Inside a robot's hollow roll joint, cables must be kept off a shaft that turns at up to 1,810 rpm. The cables lie in a loose coil that swells to 49.5 mm across as the joint turns ±170°. Measured from the floor of a fixed rear socket, 54.5 mm in bore and 7 mm deep, the shaft's 57 mm bore runs from 8 to 186 mm; a plastic bush in the turning forearm then offers a 55.2 mm bore from 202 mm to a lip at 216 mm. The guard stays still, held by the socket alone, and steadied by the bush. Yearly need: 600.

The coil sets the bore and the shaft sets the outside. A 50 mm bore clears the swollen coil, and a 2.5 mm wall brings the outside to 55 mm, which leaves 1 mm all round to the spinning shaft.

6061 aluminium tube is light and needs turning only at its ends. The rear end is 54.55 mm across, a 0.05 mm press in the socket, which holds the guard still without screws in a space that has no room for them. The front end is 54.5 mm across over 16 mm. It runs with 0.35 mm of radial clearance in the bush, so the forearm turns freely round it.

At 215 mm long, the tube stops 1 mm short of the bush's lip. Both mouths of the bore have 0.8 mm chamfers, so that no sharp edge rubs the cables.

CAD program (CadQuery, mm):

```python
"""Guard tube, along z: its rear end, on the socket's floor, is at z = 7, and its front end, in the bush, at z = -208."""

import cadquery as cq

LEAD_IN = 0.8  # chamfer at both mouths of the bore
GUARD_D = 55
GUARD_WALL = 2.5
GUARD_FRONT = -208
GUARD_JOURNAL, GUARD_PRESS, GUARD_SOCKET, GUARD_RUN = 54.5, 0.05, 7, 16  # the tube's turned ends
GUARD_FLANGE_X = 0

GUARD_REAR, GUARD_BORE = GUARD_FLANGE_X + GUARD_SOCKET, GUARD_D - 2 * GUARD_WALL
GUARD_ENDS = [[(d / 2 - 0.5, end), (d / 2, end + way * 0.5), (d / 2, end + way * length), (GUARD_D / 2, end + way * (length + 0.5))]
              for d, end, way, length in ((GUARD_JOURNAL, GUARD_FRONT, 1, GUARD_RUN), (GUARD_JOURNAL + GUARD_PRESS, GUARD_REAR, -1, GUARD_SOCKET + 1))]

r = GUARD_BORE / 2
result = (
    cq.Workplane("XZ")
    .polyline([
        *GUARD_ENDS[0],
        *GUARD_ENDS[1][::-1],
        (r + LEAD_IN, GUARD_REAR),
        (r, GUARD_REAR - LEAD_IN),
        (r, GUARD_FRONT + LEAD_IN),
        (r + LEAD_IN, GUARD_FRONT),
    ])
    .close()
    .revolve(360, (0, 0, 0), (0, 1, 0))
)
```
